Requirements for the piece that holds one filling needle on a slotted rail:

- The needle is a vertical steel tube, 6 mm outside. Its height is set by hand, then locked.
- The rail's flat top lies 14 to 36 mm behind the needle's axis. Its slot is 25 mm behind and holds M4 nuts.
- The next needles are 20 mm away on both sides, and each is moved and locked separately.
- A hose covers the needle from 18 mm above the rail's top.
- A needle that hits something solid is pushed up with 530 N.
- Tools reach it from above and from the front.
- Alcohol and oil drip on it, and it is wiped by hand.

Ten go into each machine: 600 a year.

Everything hangs on one screw, with the needle 25 mm in front of it. The holder is a plain aluminium block, 57 x 12 x 14 mm. A width of 12 mm leaves 8 mm between neighbours, and 14 mm of height stays below the hose.

With 530 N at the needle, the moment at the screw is 13 N·m. The 4.5 mm screw hole leaves 7.5 mm of the width, so the stress is about 54 MPa, low for 6061-T6. The block runs past the rail's rear edge, so the whole top of the rail supports it.

The needle slides in a 6.1 mm hole. An M5 thread from the front end meets that hole, and its screw clamps the needle at any height.

It is milled from bar with three straight holes. Tumbling takes off the sharp edges before anodising.

The model, in OpenSCAD:

```openscad
// Needle holder. Built about the needle's axis.

$fn = 96;
eps = 0.01;

DIP_X = [124, 186];
NEEDLE_RAIL_W = 22;
NEEDLE_RAIL_X = DIP_X[0] - NEEDLE_RAIL_W / 2;
HOLDER_X = [74, 131];
HOLDER_W = 12;
HOLDER_H = 14;
NEEDLE_X = 88;
NEEDLE_D = 6;
CLEARANCE = 4.5;  // M4
THREAD = 5;  // M5

// A hole down through the holder.
module through(d, x) {
    translate([x, 0, -eps])
        cylinder(d = d, h = HOLDER_H + 2 * eps);
}

difference() {
    translate([HOLDER_X[0] - NEEDLE_X, -HOLDER_W / 2, 0])
        cube([HOLDER_X[1] - HOLDER_X[0], HOLDER_W, HOLDER_H]);

    through(NEEDLE_D + 0.1, 0);
    through(CLEARANCE, NEEDLE_RAIL_X - NEEDLE_X);

    // The clamping screw's tapped hole, from the end into the needle's hole.
    translate([HOLDER_X[0] - NEEDLE_X - eps, 0, HOLDER_H / 2])
        rotate([0, 90, 0])
            cylinder(d = THREAD, h = NEEDLE_X - HOLDER_X[0] - 1.5 + eps);
}
```
